This is the backbone of a bag gripper that hangs under a robot's flange. Origin: the flange axis on the top face; x along the bag.

- Flange, 160 mm across: six M10 on a 125 mm circle from 30°, a 10 mm dowel at x 62.5, and an 80 mm centring ring that enters 6 mm. A grease port on the axis must stay reachable.
- End plates stand against both ends, at x ±215. Each has three M8 screws at y 0 and ±85, and two 6 mm pins at y ±42, one a round dowel and one a diamond pin, all 7.5 mm below the top.
- Four cylinder brackets underneath, at (−172, 75), (172, −75), (−92, 16) and (−92, −16). Each takes two M6 screws from above, 34 mm apart in x.
- Valve block underneath: M5 at x 103, y −16 and 64. Lead clip: M5 at (119, −90).
- Load: 94 kg at 1.5 g, shared by the ends.
- 300 a year.

Everything bolts to one flat piece, so I laser cut it from 15 mm 6061 plate, 430 by 230 mm, and mill the two ends and the pilot.

The thickness comes from the end screws: an M8 thread in the edge leaves 3.5 mm above and below. Strength follows easily. Half the load, 690 N, acts 160 mm outside the flange screws and gives 110 N·m. On 230 by 15 mm that is 13 MPa.

The pilot is 80 mm across and 6 mm deep. A 60 mm bore inside it leaves the grease port open. The bracket screws at x −75 lie under the flange, so all these heads are sunk 6.5 mm.

A dowel and a diamond pin place each end plate without adjustment. Two slots of 110 by 36 mm save 0.3 kg where stress is low.

The model, in OpenSCAD:

```openscad
// Gripper plate. z = 0 is its underside; the brief's origin, on the top face, lies at z = 15.

$fn = 96;
eps = 0.01;

LEAD = 0.8;
PITCH_8 = 1.25;
CLEAR_6 = 6.6;
CLEAR_10 = 11;
PRESS = 0.03;
DOWEL = 10;
TOOL_PCD = 125;
TOOL_PILOT = 80;

GRIP_PLATE = [430, 230, 15];
END_SCREWS = [-85, 0, 85];
END_DOWELS = [-42, 42];
END_DOWEL = [6, 24];
ARM_X = 172;
JAW_EYE = 75;  // how far the ram's rear eye lies beyond the gripper's middle
PRESS_EYE = -16;
PRESS_X = 92;
VALVE_X = 103;
VALVE_SCREWS = [-16, 64];
GRIP_BORE = 60;
GRIP_RECESS = 6;
CLIP_Y = -90;
CLIP_REACH = 16;
WINDOW = [36, 110];

GRIP_T = GRIP_PLATE[2];
CLEVIS_SCREWS = [-17, 17];
CLEVIS_SINK = [11, 6.5];  // counterbore: diameter, depth
CLEVISES = [
    [-ARM_X, JAW_EYE], [ARM_X, -JAW_EYE],
    [-PRESS_X, PRESS_EYE], [-PRESS_X, -PRESS_EYE]
];
THREADS = [
    for (y = VALVE_SCREWS) [VALVE_X, y],
    [VALVE_X + CLIP_REACH, CLIP_Y]
];
END_THREAD = [8, 18];  // diameter, depth; drilled three pitches deeper

module ring(pcd, count, start = 0) {
    for (k = [0 : count - 1])
        rotate(start + 360 * k / count) translate([pcd / 2, 0]) children();
}

module at_clevis_screws() {
    for (c = CLEVISES, u = CLEVIS_SCREWS)
        translate([c[0] + u, c[1]]) children();
}

module oval(width, length) {
    hull()
        for (way = [1, -1])
            translate([0, way * (length - width) / 2]) circle(d = width);
}

module profile() {
    difference() {
        square([GRIP_PLATE[0], GRIP_PLATE[1]], center = true);
        circle(d = GRIP_BORE);
        ring(TOOL_PCD, 6, 30) circle(d = CLEAR_10);
        for (way = [1, -1])
            translate([-way * 160, -way * 20]) oval(WINDOW[0], WINDOW[1]);
        at_clevis_screws() circle(d = CLEAR_6);
        ring(TOOL_PCD, 1) circle(d = DOWEL - PRESS);
        for (p = THREADS)
            translate(p) circle(d = 5);
    }
}

// A round recess with a lead-in at its mouth.
module pilot() {
    r = TOOL_PILOT / 2;
    translate([0, 0, GRIP_T - GRIP_RECESS])
        rotate_extrude()
            polygon([
                [0, 0],
                [r, 0],
                [r, GRIP_RECESS - LEAD],
                [r + LEAD + eps, GRIP_RECESS + eps],
                [0, GRIP_RECESS + eps]
            ]);
}

// A hole bored inward from the end face on side way.
module end_hole(way, y, d, depth) {
    translate([way * (GRIP_PLATE[0] / 2 + eps), y, GRIP_T / 2])
        rotate([0, -way * 90, 0])
            cylinder(d = d, h = depth + eps);
}

difference() {
    linear_extrude(GRIP_T) profile();

    pilot();

    // CLEVIS SCREWS
    at_clevis_screws()
        translate([0, 0, GRIP_T - CLEVIS_SINK[1]])
            cylinder(d = CLEVIS_SINK[0], h = CLEVIS_SINK[1] + eps);

    for (way = [1, -1]) {
        // END THREADS
        for (y = END_SCREWS) {
            end_hole(way, y, END_THREAD[0], END_THREAD[1]);
            end_hole(way, y, END_THREAD[0] - PITCH_8, END_THREAD[1] + 3 * PITCH_8);
        }
        // END DOWELS
        for (y = END_DOWELS)
            end_hole(way, y, END_DOWEL[0] - PRESS, END_DOWEL[1] / 2 + 2);
    }
}
```
